- Closes one side of the wrist pivot on a robot's forearm, holds a bearing cup in place, and seals round a sleeve that turns in it.
- Datum: the machined face of the forearm's housing.
- Recess round that face: 130 mm across, 10 mm deep.
- Bearing cup: 90 mm outside; its back lies 3 mm inside the bore, with a 0.5 mm shim on it that sets the preload.
- Sleeve: 60 mm, passing through the middle.
- Seal: 60 x 80 x 8 mm. Spare grease must be able to escape past its lip.
- Housing threads: six M6 on a 110 mm circle.
- A cheek of the wrist turns past, 15 mm outside the face.
- Thrust from the cup: up to 6 kN outward.
- Carton dust and splashes; 60 a year.

Three jobs share one axis here, so a turned disc of 6061-T6 does them in a few cuts. The spigot side is turned first, which keeps spigot and seal bore concentric.

The spigot is 89.84 mm across and reaches 2.5 mm into the bore. With the 0.5 mm shim it meets the cup's back just as the flange closes, so peeling the shim sets the preload. The shim bears on about 790 mm² of its end face, and 6 kN presses that with about 8 MPa; aluminium is enough.

The disc is 12 mm thick and leaves 3 mm to the turning cheek. That depth holds the 8 mm seal and a 3 mm lip in front of it. The lip has a 66 mm hole, so grease can leave round the sleeve. The six M6 screws are countersunk, because heads standing proud would meet the cheek.

CAD program (CadQuery, mm):

```python
"""Wrist cover."""

import cadquery as cq

CLEAR = 6.6  # M6
SUNK_HEAD = 2.24  # ISO 10642 head over thread

outside = 90  # bearing 30210
shaft, seal_d, width = 60, 80, 8  # seal
cover, pcd, screws, screw = 128, 110, 6, 6
SPIGOT, SHIM = 3, 0.5  # depth of the far bearing in its bore; a shim that is peeled until the pair is preloaded by 0.05
CAGE_ROOM, LIP = 4, 3  # past a cup's back; gap round the shaft and thickness of the lip behind a seal
EASY = 0.16

# z = 0 on the housing's face
reach = SPIGOT - SHIM
floor = SPIGOT - CAGE_ROOM - width
thick = LIP - floor

lip_r = shaft / 2 + LIP
seal_r = seal_d / 2
spigot_r = (outside - EASY) / 2
cover_r = cover / 2

# A cover with the spigot that presses on the far cup, through the shim,
# and a seat for a lip seal, where a sleeve passes.
result = (
    cq.Workplane("XZ")
    .polyline(
        [
            (lip_r, -thick + 0.5),
            (lip_r + 0.5, -thick),
            (cover_r - 1, -thick),
            (cover_r, -thick + 1),
            (cover_r, -0.5),
            (cover_r - 0.5, 0),
            (spigot_r, 0),
            (spigot_r, reach - 0.5),
            (spigot_r - 0.5, reach),
            (seal_r + 0.3, reach),
            (seal_r, reach - 0.3),
            (seal_r, floor),
            (lip_r + 0.5, floor),
            (lip_r, floor - 0.5),
        ]
    )
    .close()
    .revolve(360, (0, 0), (0, 1))
    .faces("<Z")
    .workplane(origin=(0, 0, -thick))
    .polarArray(pcd / 2, 180 / screws, 360, screws)
    .cskHole(CLEAR, SUNK_HEAD * screw, 90)
)
```
